Oil at 620 bar drives this piston along a cylinder to press a pipe joint; a spring returns it. Distances are from its oil face, at rest.

- Cylinder: 21 mm bore, ground for the first 123 mm, closed by a solid end at 172 mm.
- Stroke: 41 mm, to be stopped against that solid end at full pressure.
- Output: a crosswise key 7.85 mm wide, whose round back lies at 58 mm, pushes an 8 mm pin centred at 73 mm. Both reach out through the cylinder's sides.
- A 3 mm pin at 64 mm, square to the key, keeps the key in.
- Spring: 20 mm outside, 15.8 mm inside, against the solid end; 91 mm long at rest.
- Must not leak in thousands of strokes.
- 2,000 a year.

The oil pushes with 346 mm² x 62 = 21.5 kN, and the same skin slides in the bore. The piston is 42CrMo4, turned, slotted, hardened to 42 HRC and ground to 20.95 mm.

The spring's 91 mm fixes the land's end at 81 mm. At full stroke it reaches 122 mm, still in the ground bore. A 14 mm post goes on through the spring to 131 mm, so it meets the solid end after exactly 41 mm.

An 8 mm slot from 58 to 77 mm takes key and pin. In pressing, the key bears on the slot's round back, with full metal behind it. The weaker case is the stop, when the force passes the slot: beside the 3 mm hole 143 mm² are left, at 151 MPa, and the post's 12 mm end face bears at 190.

Near the oil face, a groove 3.15 mm wide takes an O-ring and a back-up ring, which stops the rubber from being forced into the gap.

The part in CadQuery (millimetres):

```python
"""Press piston."""

import cadquery as cq

FIT = 0.05  # running clearance, off the shaft
GLAND = 3.15
GLAND_DROP = 2.5  # from a bore to the root of its seal's groove
PRESS_BORE = 21
PRESS_STROKE = 41
TUBE_AT = 3.5
PISTON_AT = 5
INNER_PIN_AT = 78
TUBE_FLOOR = 173.5
KEY_L = 11
KEY_PIN = (3, 20)
KEY_PIN_AT = INNER_PIN_AT - 9
PIN_D = 8
PISTON_L, POST_D, POST_END = 81, 14, TUBE_AT + TUBE_FLOOR - PISTON_AT - PRESS_STROKE  # the post ends the stroke
PISTON = [(PRESS_BORE - 1.5, 0), (PRESS_BORE - FIT, 1.2), (PRESS_BORE - FIT, PISTON_L), (POST_D, PISTON_L),
          (POST_D, POST_END - 1), (POST_D - 2, POST_END)]
PISTON_GLAND = (PRESS_BORE - GLAND_DROP, 4, GLAND)

part = (
    cq.Workplane("XZ")
    .polyline([(0, 0)] + [(d / 2, z) for d, z in PISTON] + [(0, POST_END)])
    .close()
    .revolve(360, (0, 0), (0, 1))
)

root, gland_at, width = PISTON_GLAND
groove = cq.Workplane("XY", origin=(0, 0, gland_at)).circle(PRESS_BORE).circle(root / 2).extrude(width)

key_pin_hole = (
    cq.Workplane("YZ", origin=(0, 0, KEY_PIN_AT - PISTON_AT))
    .circle(KEY_PIN[0] / 2)
    .extrude(PRESS_BORE, both=True)
)

key_slot = (
    cq.Workplane("XZ", origin=(0, 0, INNER_PIN_AT - PISTON_AT - KEY_L / 2))
    .slot2D(KEY_L + PIN_D, PIN_D, 90)
    .extrude(PRESS_BORE, both=True)
)

result = part.cut(groove).cut(key_pin_hole).cut(key_slot)
```
